On top of a robot's inner arm, this part holds the elbow's cable connectors and a cable clip over a window. From the elbow axis, x runs outward. The window spans x -31 to 29 and is 92 mm wide; a 56 mm wide part of it continues inward. M4 threads are at x -35, y ±37. A motor plate ends at x -42 and can slide 2 mm nearer. A belt and pulley, 50 mm wide together, run below the window, the belt on inward to the motor; they go in before the part and come out after it. The elbow's harness runs down through them, so for a belt change every line must part here, save the earth wire, which is unscrewed from the arm. The clip holds a 15 mm bundle on the axis; its flat back is 9.8 mm from the axis, its M5 screw at y 15, 17 mm above the arm, and it is 14.4 mm wide. Eight snap-in sockets (seven 7 mm square, one 9.5 mm) grip 2 mm sheet, and there are M12 and M10 air unions. Cover screw pockets of 8 mm radius stand at x 33.5, y ±50.5. Yearly: 400.

The sockets call for 2 mm sheet, so the bracket is laser-cut and bent from DC01 steel, then zinc plated.

The flat is a U. Its bridge is screwed down behind the window, and two side rails reach forward over it, 56 mm apart, 3 mm clear of the belt on each side as seen from above. Bridge and tab lie over the rear 13.5 mm of the pulley, and over the belt where it runs on to the motor, so the part is taken off before these are lifted out. At 98 mm wide, the rails rest 3 mm on the arm beyond each side of the window.

Five connectors stand in a row on each side at y ±37, with at least 2.5 mm of sheet between cut-outs. Power lines are on one side and signals on the other.

A tab 44 mm wide folds up from the bridge with its face 9.8 mm from the axis. It is 26 mm high, which covers the clip's full width, and has a hole for an M5 clinch nut.

The front corners are cut off by 10 mm; square corners would run into the cover's screw pockets.

CAD program (FreeCAD, mm):

```python
"""Clip bracket. Shuts the window beside the belt, holds every plug and air union of the elbow, and holds the harness above the joint.
x counts from the shoulder axis, so the elbow axis is at x = 275; z = 0 is the top of the arm."""

import math

import FreeCAD as App
import Part
from FreeCAD import Vector

ARM = 275  # shoulder to elbow, and elbow to quill
CLEAR = {3: 3.4, 4: 4.5, 5: 5.5, 8: 9}
CLINCH = {3: (4.2, 6.3, 1.5), 4: (5.4, 7.9, 2), 5: (6.4, 8.7, 2)}  # shank, body, height


def both_sides(xs, y):
    return [(x, side * y) for x in xs for side in (1, -1)]


BIG_UNION = dict(d=12)  # M12 x 1 bulkhead
SMALL_UNION = dict(d=10)  # M10 x 1 bulkhead
AIR_UNIONS = {"large air": BIG_UNION, "small air": SMALL_UNION}
CLIP = dict(t=0.8, liner=1.5)
ARM_CLIP = dict(d=15, screw=15)
CLIP_BACK = CLIP["t"] + CLIP["liner"]  # from the face that it is screwed to, to the bundle
MOTOR_PLUG, SIGNAL_PLUG, USER_PLUG = dict(w=7), dict(w=7), dict(w=9.5)
PLUG_OF = {"J2": MOTOR_PLUG, "J3": MOTOR_PLUG, "J4": MOTOR_PLUG, "brakes": SIGNAL_PLUG, "user": USER_PLUG,
           "J2 encoder": SIGNAL_PLUG, "J3 encoder": SIGNAL_PLUG, "J4 encoder": SIGNAL_PLUG}
LINE_PLUG = dict(gap=0.7, ear=0.8, play=0.2)
SHEET_T, SHEET_R = 2, 2  # brackets: thickness and inside radius
INNER_WINDOW = dict(w=56)
PERCH = dict(back=235.5, front=305, w=98, corner=10, neck=44, h=26, clip_z=17, screws=both_sides((240,), 37))  # clip bracket at the elbow
PERCH_FACE = ARM - ARM_CLIP["d"] / 2 - CLIP_BACK
STATIONS, STATION_Y = (249, 259, 269, 280, 294), 37
ELBOW_PLUGS = {name: (x, side * STATION_Y) for side, names in ((-1, ("J2", "J3", "J4", "brakes", "small air")),
                                                               (1, ("J2 encoder", "J3 encoder", "J4 encoder", "user", "large air")))
               for x, name in zip(STATIONS, names)}


def round_holes(spots, d):
    return [Part.makeCylinder(d / 2, SHEET_T, Vector(x, y, 0)) for x, y in spots]


def plug_holes(plugs):
    """What a bracket has cut out for each line's socket or air union."""
    s = LINE_PLUG
    holes = []
    for line, (x, y) in plugs.items():
        if line in AIR_UNIONS:
            holes += round_holes([(x, y)], AIR_UNIONS[line]["d"] + s["play"])
        else:
            w = PLUG_OF[line]["w"] + s["play"]
            h = PLUG_OF[line]["w"] + 2 * (s["gap"] + s["ear"]) + s["play"]
            holes.append(Part.makeBox(w, h, SHEET_T, Vector(x - w / 2, y - h / 2, 0)))
    return holes


def bent_strip(corner, leg_x, leg_z, t, r):
    """The section of an L in sheet: its outer corner at the given point, the legs along -x and z."""
    def at(x, z):
        return corner + Vector(-x, 0, z)

    def line(a, b):
        return Part.LineSegment(at(*a), at(*b)).toShape()

    c = r + t  # both bends are about (c, c)
    inner = c - r * math.sqrt(0.5)
    outer = c - c * math.sqrt(0.5)
    return Part.Face(Part.Wire([
        line((c, 0), (leg_x, 0)),
        line((leg_x, 0), (leg_x, t)),
        line((leg_x, t), (c, t)),
        Part.Arc(at(c, t), at(inner, inner), at(t, c)).toShape(),
        line((t, c), (t, leg_z)),
        line((t, leg_z), (0, leg_z)),
        line((0, leg_z), (0, c)),
        Part.Arc(at(0, c), at(outer, outer), at(c, 0)).toShape(),
    ]))


STAND_HEM = SHEET_T + SHEET_R + 1


def perch_plate():
    """The flat of the clip bracket up to the bend of its tab: a bridge, and a rail on each side of the belt."""
    back, front, corner = PERCH["back"], PERCH["front"], PERCH["corner"]
    bridge_end = PERCH_FACE - STAND_HEM
    side, rail = PERCH["w"] / 2, INNER_WINDOW["w"] / 2
    outline = [(back, -side), (front - corner, -side), (front, -side + corner), (front, -rail),
               (bridge_end, -rail), (bridge_end, rail),
               (front, rail), (front, side - corner), (front - corner, side), (back, side)]
    points = [Vector(x, y, 0) for x, y in outline]
    plate = Part.Face(Part.makePolygon(points + points[:1])).extrude(Vector(0, 0, SHEET_T))
    return plate.cut(round_holes(PERCH["screws"], CLEAR[4]) + plug_holes(ELBOW_PLUGS))


tab = bent_strip(Vector(PERCH_FACE, -PERCH["neck"] / 2, 0), STAND_HEM, PERCH["h"], SHEET_T, SHEET_R).extrude(Vector(0, PERCH["neck"], 0))
bracket = perch_plate().fuse(tab).removeSplitter()
clip_hole = Part.makeCylinder(CLINCH[5][0] / 2, 3 * SHEET_T,
                              Vector(PERCH_FACE - 1.5 * SHEET_T, ARM_CLIP["screw"], PERCH["clip_z"]), Vector(1, 0, 0))

result = bracket.cut(clip_hole)
Part.show(result)
```
